Twenty thousand driven wheels a year are needed for a robotic mower that works on damp lawns and slopes of 15°; each carries 69 N and up to 6.4 N m and must roll at a radius of 120 mm. The datum is the axle's shoulder: from there an 11.95 mm journal runs 23 mm outward, with a 5 mm drive pin, 28 mm long, across it at 5.5 mm and a bolted 18 mm washer on its end, and a 60 mm trim cap seats at 34 mm with two legs, 14 mm wide, whose barbs catch outward at 20 mm. Fixed bolt heads stand 30 mm inboard of the shoulder, and a fender of 124 mm inside radius arches over the wheel.

Grip on damp grass decides the rim: 45 spikes in 15 slanted rows stand 10 mm out of a 110 mm radius drum, 41 mm wide. Polypropylene is tough, cheap and indifferent to water, and one moulding holds everything. Each spike has a flat behind it, where a finger of the core reaches up, so the spikes need no slides.

The body is a dish with walls of about 3 mm and five openings that leave five spokes. The hub takes the drive pin in a slot open toward the mower. At 6.4 N m each half of the pin pushes with about 320 N on 8 × 5 mm, or 8 MPa, against a yield of roughly 30. That is the projected area: the round pin first touches the slot's flat sides along a line and has to bed in, which wants a test. Torque tries to spread the slot, so its walls are over 4 mm thick, and a 38 mm ring and four ribs tie them together.

The bore is reamed to 12 mm. Two windows in the hub's floor let the cap's legs hook through.

The part in CadQuery (millimetres):

```python
"""Wheel. z runs outward along the axle from the wheel's back edge; the axle's shoulder is at z = 5.

JOURNAL_X and WHEEL_X are distances from the mower's middle, AXLE_Z is the axle's height above the ground.
"""

import math
import cadquery as cq

WALL = 3
AXLE_Z = 120
CORE_DRAFT = 0.6  # of bosses, ribs and pins
JOURNAL_X = 196
JOURNAL_D = 11.95
DRIVE_PIN_D = 5
DRIVE_PIN_L = 28
PIN_SLOT_L, PIN_SEAT_W = DRIVE_PIN_L + 4, 13.5  # the wheel's seat for the drive pin; a ring ties its ends, so that the torque does not spread the slot
WHEEL_X = 191
WHEEL_W = 41
WHEEL_R = 110
SPIKE_ROWS, SPIKE_STEP, SPIKE_LANES, SPIKE_D = 15, 7, (9.5, 20.5, 31.5), 6.6
SPOKES, WINDOW_APEX, WINDOW_R, WINDOW_ANGLE, WINDOW_BOTTOM = 5, 25, 95, 34, 14
CAP_LEG_W = 14
CAP_LEG_T = 2
CAP_BARB = 0.7
FINGER_DRAFT = 3  # of the mould's fingers behind the spikes
HUB_FLOOR, HUB_RECESS_D, HUB_FACE, CAP_D, WHEEL_BORE = 28, 54, 39, 60, 12
tan = lambda degrees: math.tan(math.radians(degrees))
sin = lambda degrees: math.sin(math.radians(degrees))


def cone(z0, d0, z1, d1):
    """A round boss, pin or hole along z, with its draft."""
    if z0 > z1:
        z0, d0, z1, d1 = z1, d1, z0, d0
    return cq.Workplane(obj=cq.Solid.makeCone(d0 / 2, d1 / 2, z1 - z0, cq.Vector(0, 0, z0), cq.Vector(0, 0, 1)))


def drafted(tip, d, root):
    """A boss or core pin that is d across at its tip and grows toward its root."""
    return cone(tip, d, root, d + 2 * abs(tip - root) * tan(CORE_DRAFT))


def turned(*outline):
    """A solid of revolution about z from (diameter, z) corners."""
    return cq.Workplane("XZ").polyline([(d / 2, z) for d, z in outline]).close().revolve(360, (0, 0, 0), (0, 1, 0))


def rib(x0, x1, root, tip, thick):
    """A drafted web along x, between two heights."""
    top = thick / 2 - abs(tip - root) * tan(CORE_DRAFT)
    corners = [(-thick / 2, root), (thick / 2, root), (top, tip), (-top, tip)]
    return cq.Workplane("YZ", origin=(x0, 0, 0)).polyline(corners).close().extrude(x1 - x0)


def group(shapes):
    return cq.Workplane(obj=cq.Compound.makeCompound(shapes))


def window_outline(grow):
    apex, r = WINDOW_APEX - grow / sin(WINDOW_ANGLE), WINDOW_R + grow
    corner = math.radians(WINDOW_ANGLE) - math.asin(apex * sin(WINDOW_ANGLE) / r)
    x, y = r * math.cos(corner), r * math.sin(corner)
    return (
        cq.Sketch()
        .segment((apex, 0), (x, -y))
        .arc((x, -y), (r, 0), (x, y))
        .close()
        .assemble()
        .vertices("<X")
        .fillet(17 + grow)
        .reset()
        .vertices(">X")
        .fillet(11 + grow)
        .reset()
    )


def wheel_windows(grow, bottom):
    """The five openings between the spokes, narrowing inward."""
    depth = WHEEL_W + 1 - bottom
    window = (
        cq.Workplane("XY", origin=(0, 0, bottom))
        .placeSketch(
            window_outline(grow - depth * tan(3)),
            window_outline(grow).moved(cq.Location(cq.Vector(0, 0, depth))),
        )
        .loft()
    )
    return group([window.rotate((0, 0, 0), (0, 0, 1), k * 360 / SPOKES).val() for k in range(SPOKES)])


def spike_places():
    """Slanted rows of three; x runs outward through each spike."""
    return [
        cq.Location(cq.Vector(0, 0, z), cq.Vector(0, 0, 1), 360 / SPIKE_ROWS * row + SPIKE_STEP * lane)
        for row in range(SPIKE_ROWS)
        for lane, z in enumerate(SPIKE_LANES)
    ]


def wheel_dish(inset):
    """The wheel's body without openings; with an inset, the hollow behind its face."""
    d, i = 2 * WHEEL_R, inset
    low = -1 if inset else 0
    return turned((0, low), (d + 0.6 - 2 * i, low), (d - 0.6 - 2 * i, WHEEL_W - i), (d - 18 + 0.8 * i, WHEEL_W - i), (d - 25 + 0.8 * i, WHEEL_W - 3.5 - i), (CAP_D + 2 + i, HUB_FACE - i),
                  (HUB_RECESS_D + 2.1 * i, HUB_FACE - i), (HUB_RECESS_D + 2 * i, HUB_FACE - 2.8 - i), (HUB_RECESS_D - 0.3 + 2 * i, HUB_FLOOR - i), (0, HUB_FLOOR - i))


def on_window_rim(edge):
    middle = edge.positionAt(0.5)
    return middle.z > 35 and 36 < math.hypot(middle.x, middle.y) < WINDOW_R + 0.5


def moulded_wheel():
    hub = JOURNAL_X - WHEEL_X
    spike = (
        cone(WHEEL_R - 1.5, SPIKE_D + 0.2, AXLE_Z - 0.04, SPIKE_D - 1.2)
        .edges(">Z")
        .fillet(1.8)
        .rotate((0, 0, 0), (0, 1, 0), 90)
    )
    wheel = wheel_dish(0).edges(">Z").edges(cq.selectors.RadiusNthSelector(-1)).fillet(2.5)
    wheel = wheel.cut(wheel_windows(0, -2))
    wheel = wheel.edges().filter(on_window_rim).fillet(2)
    wheel = wheel.cut(wheel_dish(WALL).cut(wheel_windows(WALL - 0.2, WINDOW_BOTTOM)))

    places = spike_places()
    wheel = wheel.cut(group([wheel_relief(place.toTuple()[0][2]).val().moved(place) for place in places]))
    wheel = wheel.union(group([spike.val().moved(place) for place in places]))

    # the drive pin's seat, with its ring and ribs
    top = HUB_FLOOR - 2
    seat_end = PIN_SLOT_L / 2 + 1
    wheel = wheel.union(drafted(hub, PIN_SLOT_L + 2 * WALL, top).cut(drafted(top, PIN_SLOT_L - 0.6, hub - 1)))
    wheel = wheel.union(rib(-seat_end, seat_end, top, hub, PIN_SEAT_W + 2 * (top - hub) * tan(CORE_DRAFT)))
    wheel = wheel.union(drafted(hub, JOURNAL_D + 2 * 3.2, top))
    for k in (1, 2, 4, 5):
        wheel = wheel.union(rib(8, 28, top, hub, 2.2).rotate((0, 0, 0), (0, 0, 1), k * 60))

    # takes the axle's drive pin
    depth = HUB_FLOOR - hub
    widening = 2 * depth * tan(CORE_DRAFT)
    pin_slot = (
        cq.Workplane("XY", origin=(0, 0, HUB_FLOOR - WALL - depth))
        .slot2D(PIN_SLOT_L + widening, DRIVE_PIN_D - 0.05 + widening)
        .workplane(offset=depth)
        .slot2D(PIN_SLOT_L, DRIVE_PIN_D - 0.05)
        .loft()
    )
    wheel = wheel.cut(pin_slot)

    # windows for the hub cap's legs
    leg_windows = (
        cq.Workplane("XY", origin=(0, 0, HUB_FLOOR - WALL - 0.5))
        .circle(HUB_RECESS_D / 2 - 0.2)
        .circle(HUB_RECESS_D / 2 - CAP_LEG_T - 3 * CAP_BARB)
        .extrude(WALL + 1)
        .intersect(cq.Workplane("XY").rect(CAP_LEG_W + 0.6, HUB_RECESS_D).extrude(WHEEL_W))
    )
    wheel = wheel.cut(leg_windows)

    wheel = wheel.cut(drafted(HUB_FLOOR + 1, WHEEL_BORE - 1.4, hub - 1))
    return wheel.cut(cone(hub - 0.1, WHEEL_BORE + 1.2, hub + 1.2, WHEEL_BORE - 1.4))


def core_finger(lane, r0, r1):
    """The room behind a spike, between two radii; it widens toward the wheel's back."""
    half = SPIKE_D / 2 + 0.3
    root = half + (lane + 1) * tan(FINGER_DRAFT)
    return (
        cq.Workplane("YZ", origin=(r0, 0, 0))
        .polyline([(-root, -lane - 1), (root, -lane - 1), (half, 0), (-half, 0)])
        .close()
        .extrude(r1 - r0)
    )


def wheel_relief(lane):
    # the flat behind a spike, on which the mould's core finger draws
    floor = WHEEL_R - 0.4
    return (
        cq.Workplane("XZ")
        .polyline([(floor - (lane + 1) * tan(CORE_DRAFT), -lane - 1), (WHEEL_R + 2, -lane - 1), (WHEEL_R + 2, 0), (floor, 0)])
        .close()
        .extrude(SPIKE_D, both=True)
        .intersect(core_finger(lane, WHEEL_R - 2, WHEEL_R + 3))
    )


wheel = moulded_wheel().cut(cq.Workplane("XY").circle(WHEEL_BORE / 2).extrude(HUB_FLOOR + 1))  # reamed

result = wheel
```
